- Holds the fixed end of a levelling rod above a robot's turret.
- Datum: rod pin axis, horizontal; x forward, z up, depth outward from the arm's middle plane.
- Pin: 25 mm shank; 52 mm flange, 10 mm thick, underside at depth 153; three M6 on a 38 mm circle.
- Rod: centre at depth 113, eye 50 mm across and 18 wide. It swings from 34° back to 86° forward of upright; its nuts sweep depths 95 to 131.
- Turret face: z = −271, from x = 33, depths 96 to 176. M10 threads at x 49 and 83, depth 116; 8 mm dowels at x 47 and 85, depth 150.
- Behind x = 33 the turret slopes down to (−39, −312). An eye bolt needs everything beyond x = 103.
- Load: 1 kN along the rod, both ways, with shocks.
- 300 a year.

A rod lying almost level pulls 1 kN at 271 mm above the foot, so the foot must hold 271 N·m. Tipping about the foot's edge, the farther M10 sees about 5 kN, well within its preload. The dowels fix the position.

Ductile iron takes the shocks. Sand casting suits a tall plate with a boss at one end and a foot at the other, and with the parting in the plate's middle it needs no core.

The plate is 28 mm thick, thinned to a 20 mm web inside its rim, with two windows to save weight. Its near face is at depth 138, 7 mm clear of the rod's nuts. The heel follows the turret's slope about 3 mm above it, so only the milled foot bears.

The boss is bored 25 mm for the shank and recessed to 53 mm, which sinks the pin's flange. The foot is 24 mm thick, milled on top for the screw heads, and ends at x = 101.

The model, in CadQuery:

```python
"""Rod bracket, drawn lying flat about the rod pin's axis: y is the brief's z, and z is its depth."""

import math
import cadquery as cq

SHOULDER_X, SHOULDER_Z = 146, 445
REAR_PIN = (-237, 129)  # the rod pin, forward and up from the arm's shoulder axis
DRAFT, POCKET_DRAFT = 1.5, 2.5
LEAD_IN = 0.5
PITCH = {6: 1}
TAP_DRILL = {6: 5}
CLEAR = {10: 11}


def polar(r, angle, centre=(0, 0)):
    return (centre[0] + r * math.cos(math.radians(angle)), centre[1] + r * math.sin(math.radians(angle)))


def circle_of(pcd, count, start=0, centre=(0, 0)):
    return [polar(pcd / 2, start + 360 * k / count, centre) for k in range(count)]


SIDE_TOP = 303
BRACKET_SCREWS, BRACKET_DOWELS = [(-42, -116), (-8, -116)], [(-44, -150), (-6, -150)]
BOSS_R, BOSS = 33, (128, 169)
PIN_FLANGE = 52
PIN_SEAT = 153
PIN_SHANK = 25
PIN_SCREWS = circle_of(38, 3, 90)
BRACKET_PIN = (SHOULDER_X + REAR_PIN[0], SHOULDER_Z + REAR_PIN[1])
BRACKET_MID, BRACKET_T, BRACKET_SEAT = 152, 28, SIDE_TOP - BRACKET_PIN[1]
BRACKET_BACK, BRACKET_FRONT = [(-28, 2), (-58, -150), (-51, -280)], [(31, 2), (47, -121), (99, -220)]
BRACKET_HEEL, BRACKET_FOOT, BRACKET_FOOT_H, BRACKET_FOOT_DEPTH = (-36, -307), (33, 100), 24, 100
BRACKET_WINDOWS = [[(-18, -42), (6, -42), (10, -111), (-33, -119)], [(-36, -151), (15, -139), (43, -204), (-34, -242)]]
BRACKET_UNDER = cq.Workplane("XZ", origin=(0, BRACKET_SEAT, 0))
BRACKET_STEP = 132  # the foot is milled flat for its screws up to this depth


def block(x0, x1, y0, y1, z0, z1):
    return cq.Workplane().box(x1 - x0, y1 - y0, z1 - z0, centered=False).translate((x0, y0, z0))


def cross(a, b):
    return (a.conjugate() * b).imag


class Side:
    """A side of an outline, its points as complex numbers: straight, or an arc if it has a point to pass through."""

    def __init__(self, start, end, through=None):
        self.start, self.end, self.turn = start, end, 0
        if through is not None:
            w = (end - start) / (through - start)
            self.centre = start + (through - start) * (w - abs(w) ** 2) / (2j * w.imag)
            self.turn = 1 if w.imag > 0 else -1  # 1 is anticlockwise

    def heading(self, point):
        way = self.turn * 1j * (point - self.centre) if self.turn else self.end - self.start
        return way / abs(way)

    def radius(self, inset):
        return abs(self.start - self.centre) - self.turn * inset

    def nearest(self, point, inset):
        """The nearest point on the side when it is moved to its left by the inset."""
        if self.turn:
            ray = point - self.centre
            return self.centre + self.radius(inset) * ray / abs(ray)
        way = self.heading(point)
        return self.start + way * (((point - self.start) * way.conjugate()).real + 1j * inset)


def meet(before, after, inset):
    """Where two neighbours meet when both are moved to their left. At least one of them is straight."""
    corner = after.start
    line, other = (after, before) if before.turn else (before, after)
    way = line.heading(corner)
    if other.turn:
        middle = line.nearest(other.centre, inset)
        reach = way * math.sqrt(other.radius(inset) ** 2 - abs(middle - other.centre) ** 2)
        return min(middle + reach, middle - reach, key=lambda point: abs(point - corner))
    p, q = line.nearest(corner, inset), other.nearest(corner, inset)
    other_way = other.heading(corner)
    return p + way * cross(q - p, other_way) / cross(way, other_way)


def outline(*runs, corner=0, inset=0):
    """A wire through runs of points: a list of three is an arc, a lone point a corner. Gaps are closed by straight lines."""
    sides, ends = [], [(run[0], run[-1]) if isinstance(run, list) else (run, run) for run in runs]
    for run, (_, end), (start, _) in zip(runs, ends, ends[1:] + ends[:1]):
        if isinstance(run, list):
            sides.append(Side(complex(*run[0]), complex(*run[2]), complex(*run[1])))
        if end != start:
            sides.append(Side(complex(*end), complex(*start)))

    # each corner's centre, and where its rounding leaves one side and joins the next
    corners = []
    for before, after in zip(sides[-1:] + sides[:-1], sides):
        bend = cross(before.heading(after.start), after.heading(after.start))
        centre = meet(before, after, inset + math.copysign(corner, bend))
        corners.append((centre, before.nearest(centre, inset), after.nearest(centre, inset)))

    def xy(point):
        return (point.real, point.imag)

    def middle(centre, radius, a, b):
        ray = a + b - 2 * centre
        return xy(centre + radius * ray / abs(ray))

    here = corners[0][2]
    path = cq.Workplane().moveTo(*xy(here))
    for side, (centre, leave, join) in zip(sides, corners[1:] + corners[:1]):
        if side.turn:
            path = path.threePointArc(middle(side.centre, side.radius(inset), here, leave), xy(leave))
        else:
            path = path.lineTo(*xy(leave))
        if corner:
            path = path.threePointArc(middle(centre, corner, leave, join), xy(join))
        here = join
    return path.close().val()


def disc(r):
    return cq.Wire.makeCircle(r, cq.Vector(0, 0, 0), cq.Vector(0, 0, 1))


def drafted(wire, z0, z1, edge=0, angle=DRAFT):
    """The outline at z0, drawn to z1 with draft, its far edge rounded."""
    part = cq.Workplane().add(wire).toPending().extrude(abs(z1 - z0), taper=angle)
    if edge:
        part = part.faces(">Z").edges().fillet(edge)
    if z1 < z0:
        part = part.mirror("XY")
    return part.translate((0, 0, z0))


def both_ways(wire, parting, z0, z1, edge=0, angle=DRAFT):
    """The outline on the parting, drawn down to z0 and up to z1."""
    return drafted(wire, parting, z0, edge, angle).union(drafted(wire, parting, z1, edge, angle))


def window(wire, parting, half):
    """What opens a window through a plate: narrowest on the parting."""
    return both_ways(wire, parting, parting - half, parting + half, angle=-POCKET_DRAFT)


def bracket_casting(stock=0):
    under, half = BRACKET_SEAT - max(stock, 1.5), BRACKET_T / 2
    edge = [BRACKET_BACK, BRACKET_HEEL, (BRACKET_FOOT[0] + 3, BRACKET_SEAT + 5), (BRACKET_FOOT[1] - 1, BRACKET_SEAT + 5), BRACKET_FRONT[::-1]]
    panel = outline(BRACKET_BACK, (-30, -296), (32, -256), (100, -250), BRACKET_FRONT[::-1], inset=10, corner=5)

    casting = both_ways(outline(*edge, corner=5), BRACKET_MID, BRACKET_MID - half, BRACKET_MID + half, 3)
    for way in (1, -1):
        casting = casting.cut(drafted(panel, BRACKET_MID + way * (half + 3), BRACKET_MID + way * (half - 4), 3, 10))
    for corners in BRACKET_WINDOWS:
        casting = casting.cut(window(outline(*corners, corner=5), BRACKET_MID, half))
    casting = casting.union(both_ways(disc(BOSS_R + 0.5), BRACKET_MID, BOSS[0], BOSS[1], 2))

    x0, x1, y1 = BRACKET_FOOT[0], BRACKET_FOOT[1] + 1, BRACKET_SEAT + BRACKET_FOOT_H + 3
    foot = outline((x0, under), (x1, under), (x1, y1), (x0, y1))
    return casting.union(both_ways(foot, BRACKET_MID, BRACKET_FOOT_DEPTH, BRACKET_MID + half + 3, angle=1))


def pin_seat():
    """The flange's seat and the shank's bore, with a lead-in at the bore's mouth."""
    flange_r, shank_r = (PIN_FLANGE + 1) / 2, PIN_SHANK / 2
    return (
        cq.Workplane("XZ")
        .polyline([
            (0, BOSS[0] - 1),
            (shank_r, BOSS[0] - 1),
            (shank_r, PIN_SEAT - LEAD_IN),
            (shank_r + LEAD_IN, PIN_SEAT),
            (flange_r, PIN_SEAT),
            (flange_r, BOSS[1] + 8),
            (0, BOSS[1] + 8),
        ])
        .close()
        .revolve(360, (0, 0, 0), (0, 1, 0))
    )


bracket = (
    bracket_casting()
    .cut(block(BRACKET_FOOT[0] - 1, 120, BRACKET_SEAT - 5, BRACKET_SEAT, 90, 180))
    .cut(pin_seat())
    .cut(block(BRACKET_FOOT[0] - 1, 120, BRACKET_SEAT + BRACKET_FOOT_H, BRACKET_SEAT + 40, 90, BRACKET_STEP))
)

# pin screws: M6 threads with their pilot below them
bracket = (
    bracket.copyWorkplane(cq.Workplane("XY", origin=(0, 0, PIN_SEAT)))
    .pushPoints(PIN_SCREWS).hole(6, 12)
    .pushPoints(PIN_SCREWS).hole(TAP_DRILL[6], 12 + 2 * PITCH[6])
)

# foot screws, and reamed dowel holes with their pilot below them
screws = [(x - BRACKET_PIN[0], -y) for x, y in BRACKET_SCREWS]
dowels = [(x - BRACKET_PIN[0], -y) for x, y in BRACKET_DOWELS]
bracket = (
    bracket.copyWorkplane(BRACKET_UNDER)
    .pushPoints(screws).hole(CLEAR[10], BRACKET_FOOT_H + 2)
    .pushPoints(dowels).hole(8, 11)
    .pushPoints(dowels).hole(8 - 0.2, 11 + 1)
)

result = bracket
```
